A gearmotor closes a gripper by turning this screw in a bronze nut that cannot turn. Positions are from the rear face of the screw's bearing, in mm.

- Bearing: double row, 12x21x7, ahead of the datum; it takes thrust both ways and must stay on the screw.
- Nut: Tr 8x1.5, threaded 24 deep from its rear face. That face is 13 ahead of the datum with the gripper shut and 26.5 ahead with it open.
- Motor shaft: 4 mm with a flat; its tip ends 1.5 behind the datum. A key reaches in from the side at 5 behind.
- Bore round the coupling: 18.
- 810 N of thrust, 0.73 N m, 290 rpm.
- The grip must hold with the motor off.
- Dry, greased housing; 60 a year.

Holding without power is up to the thread. At 1.5 mm lead its angle is 3.8 degrees, well under the friction angle of greased steel on bronze, so the load cannot turn it back.

All diameters are turned from 303, which cuts a clean thread and does not rust. The thread reaches 36 mm ahead of the datum. With the gripper open, 9.5 mm of it is still in the nut, about five full turns. The relief behind the thread is the thinnest place, at 5.5 mm: 810 / 23.8 = 34 MPa, and the torque adds 730 / 32.7 = 22 MPa of shear.

The bearing is pressed on a 12.01 mm seat, between a 14.5 mm head and a snap ring in its groove, so thrust passes both ways. The head doubles as the coupling. It has a reamed 4 mm socket and an M3 thread across it, for a set screw on the shaft's flat.

The model, in OpenSCAD:

```openscad
// Lead screw. Its z runs aft from the shoulder behind the bearing. Its Tr 8x1.5 thread is packed with lithium grease with MoS2: 0.9 N mm drive a newton, and 0.4 undo it.

$fn = 96;
eps = 1;

DRILL_POINT = 0.3;  // height of a 118 degree point over the drill's diameter
GRIP_NOSE_Y = -86;
SLEEVE_L = 89;
LEAD_D = 8;
LEAD_TIP_Y = -33;
LEAD_HEAD_D = 14.5;
LEAD_HEAD_L = 8.5;
THRUST_BORE = 12;
THRUST_W = 7;
THRUST_Y = GRIP_NOSE_Y + SLEEVE_L;
MOTOR_SHAFT_D = 4;

SET_SCREW_D = 3;
SET_SCREW_Z = 5;
LEAD_TIP = LEAD_TIP_Y - THRUST_Y;
LEAD_RELIEF = -THRUST_W - 3;
LEAD_RELIEF_W = 3;
LEAD_ROOT = 5.5;
CIRCLIP_W = 1.1;
CIRCLIP_ROOT = 11.4;
LEAD_SEAT_D = THRUST_BORE + 0.01;  // k5, for the bearing
LEAD_SOCKET_L = 8;

// (diameter, z), with z rising
LEAD_OUTSIDE = [
    [LEAD_ROOT, LEAD_TIP],
    [LEAD_D, LEAD_TIP + 1.25],
    [LEAD_D, LEAD_RELIEF - LEAD_RELIEF_W],
    [LEAD_ROOT, LEAD_RELIEF - LEAD_RELIEF_W],
    [LEAD_ROOT, LEAD_RELIEF],
    [THRUST_BORE - 0.6, LEAD_RELIEF],
    [THRUST_BORE, LEAD_RELIEF + 0.3],
    [THRUST_BORE, -THRUST_W - CIRCLIP_W],
    [CIRCLIP_ROOT, -THRUST_W - CIRCLIP_W],
    [CIRCLIP_ROOT, -THRUST_W],
    [LEAD_SEAT_D, -THRUST_W],
    [LEAD_SEAT_D, 0],
    [LEAD_HEAD_D, 0],
    [LEAD_HEAD_D, LEAD_HEAD_L - 0.4],
    [LEAD_HEAD_D - 0.8, LEAD_HEAD_L]
];

// A round piece, through (diameter, z) and closed along its axis.
module turned(outside) {
    rotate_extrude()
        polygon([
            [0, outside[0][1]],
            for (p = outside) [p[0] / 2, p[1]],
            [0, outside[len(outside) - 1][1]]
        ]);
}

// The room of a blind hole drilled down from z = 0.
module bored(d, depth) {
    turned([[0, -depth - DRILL_POINT * d], [d, -depth], [d, eps]]);
}

difference() {
    turned(LEAD_OUTSIDE);

    // motor shaft socket
    translate([0, 0, LEAD_HEAD_L])
        bored(MOTOR_SHAFT_D, LEAD_SOCKET_L);

    // set screws, through both sides of the head
    translate([0, 0, SET_SCREW_Z])
        rotate([0, 90, 0])
            cylinder(d = SET_SCREW_D, h = LEAD_HEAD_D + 2 * eps, center = true);
}
```
